Four circuit boards and a camera need one frame inside a sealed tube of 97 mm bore. The frame stands on the tube's aluminium end cap, which is cooled by water. Distances run from the cap's inner face along the tube's axis.

- The camera's plate sits at 120 mm. Its lens enters a throat with 0.3 mm of play all round, so both ends must be true to the axis.
- At each end, two 2 mm pins, 8 mm long, stand 15.5 mm above and below the axis. Two M3 rods, 14.2 mm to either side, clamp the stack.
- One board faces each way, on 4 mm spacers with M2.5 screws: at 91 mm, 12 mm either side of the middle, and at 56 mm, 7 mm either side. The lower board's screws lie 8 mm further on.
- The widest board is 56 mm and 1.6 thick; keep 12 mm free above its edges.
- Motor drivers on the side boards, 70 mm from the cap, may warm by 2 K per watt. Under each of these boards a gap pad, 36 x 14 mm and of 6 W/mK, fills the 4 mm to the frame.
- Leads from the cap's middle must reach the upper board.
- Yearly need: 1,000.

Four boards round one axis suggest a square tube, and an extrusion gives it at any length. I choose 6063-T6, 38.1 mm square with a 2 mm wall. That leaves 15 mm between the edge of the 56 mm board and the bore.

With the ridges described below, the section has about 310 mm² of metal, so heat travels the 70 mm to the cap at 70 / (0.2 x 310) = 1.1 K per watt. The two gap pads together add 4 / (0.006 x 2 x 36 x 14) = 0.7, so with both boards equally loaded the drivers warm by 1.8 K per watt of their joint heat, within the 2 allowed. A board that works alone has only its own pad, 4 / (0.006 x 36 x 14) = 1.32, and warms by 1.13 + 1.32 = 2.45 K per watt: that misses the need. The pads must change to 36 x 26 mm, which fits between the rows of screws, and to 12 W/mK. Each then adds 4 / (0.012 x 36 x 26) = 0.36, which makes 1.5 K per watt and leaves 0.5 for the heat's way from one side round the tube.

A 2 mm wall can't hold a 2 mm pin, so a rounded ridge, 4 mm wide, runs along the inside at top and bottom. The pins are pressed into reamed seats 4.5 mm deep in its ends. Both ends are milled square to the sides, with the seats cut in the same set-up, which keeps the lens on the axis.

The board screws go into M2.5 threads cut straight through the wall, about four turns each. Two 12 mm holes in the top, 18 mm from the cap, let the leads up to their board. The clamping rods run free inside.

The model, in CadQuery:

```python
"""Carrier. The cap's inner face lies at y = -19 and the tube's axis at x = 0, z = 82; the carrier runs from the cap toward -Y, with Z up."""

import cadquery as cq

SIDES = (1, -1)  # port, starboard
CORE_Z = 82
CORE_REAR = -11
CAP_T = 8
CARRIER = 38.1
CARRIER_WALL = 2
CARRIER_FRONT = -139
CARRIER_REAR = CORE_REAR - CAP_T
CARRIER_LENGTH = CARRIER_REAR - CARRIER_FRONT
PIN_D = 2
PIN_DEEP = 4
PIN_Z = 15.5
BOARD_Y = -93
POWER_BOARD_Y = BOARD_Y - 8
BOARD_HOLES = [(s * x, y) for x, y in ((12, -17), (7, 18)) for s in SIDES]
BOARD_HOLE_D = 2.5
CARRIER_LEAD_X = 9
CARRIER_LEAD_Y = -37
PINS = [(0, s * PIN_Z) for s in SIDES]

rear = cq.Workplane("XZ", origin=(0, CARRIER_REAR, CORE_Z))
front = cq.Workplane("XZ", origin=(0, CARRIER_FRONT, CORE_Z))

# square tube with a rib for the pins inside the top and bottom walls
inside = CARRIER - 2 * CARRIER_WALL
bore = rear.rect(inside, inside).extrude(CARRIER_LENGTH).edges("|Y").fillet(0.5)
ribs = (
    rear.pushPoints([(0, s * (PIN_Z + 0.75)) for s in SIDES])
    .slot2D(1.5 + 4, 4, 90)
    .extrude(CARRIER_LENGTH)
)
carrier = (
    rear.rect(CARRIER, CARRIER)
    .extrude(CARRIER_LENGTH)
    .edges("|Y")
    .fillet(1.5)
    .cut(bore)
    .union(ribs)
)

# board holes: drive boards on both sides, control on top, power below
drive_holes = (
    cq.Workplane("YZ", origin=(0, BOARD_Y, CORE_Z))
    .pushPoints([(y, x) for x, y in BOARD_HOLES])
    .circle(BOARD_HOLE_D / 2)
    .extrude(CARRIER, both=True)
)
control_holes = (
    cq.Workplane("XY", origin=(0, BOARD_Y, CORE_Z))
    .pushPoints(BOARD_HOLES)
    .circle(BOARD_HOLE_D / 2)
    .extrude(CARRIER)
)
power_holes = (
    cq.Workplane("XY", origin=(0, POWER_BOARD_Y, CORE_Z))
    .pushPoints(BOARD_HOLES)
    .circle(BOARD_HOLE_D / 2)
    .extrude(-CARRIER)
)

# lead holes through the top wall
lead_holes = (
    cq.Workplane("XY", origin=(0, CARRIER_LEAD_Y, CORE_Z))
    .pushPoints([(s * CARRIER_LEAD_X, 0) for s in SIDES])
    .circle(12 / 2)
    .extrude(CARRIER)
)

# reamed pin seats in both ends of the ribs
cap_seats = rear.pushPoints(PINS).circle(PIN_D / 2).extrude(PIN_DEEP + 0.5)
camera_seats = front.pushPoints(PINS).circle(PIN_D / 2).extrude(-(PIN_DEEP + 0.5))

result = (
    carrier.cut(drive_holes)
    .cut(control_holes)
    .cut(power_holes)
    .cut(lead_holes)
    .cut(cap_seats)
    .cut(camera_seats)
)
```
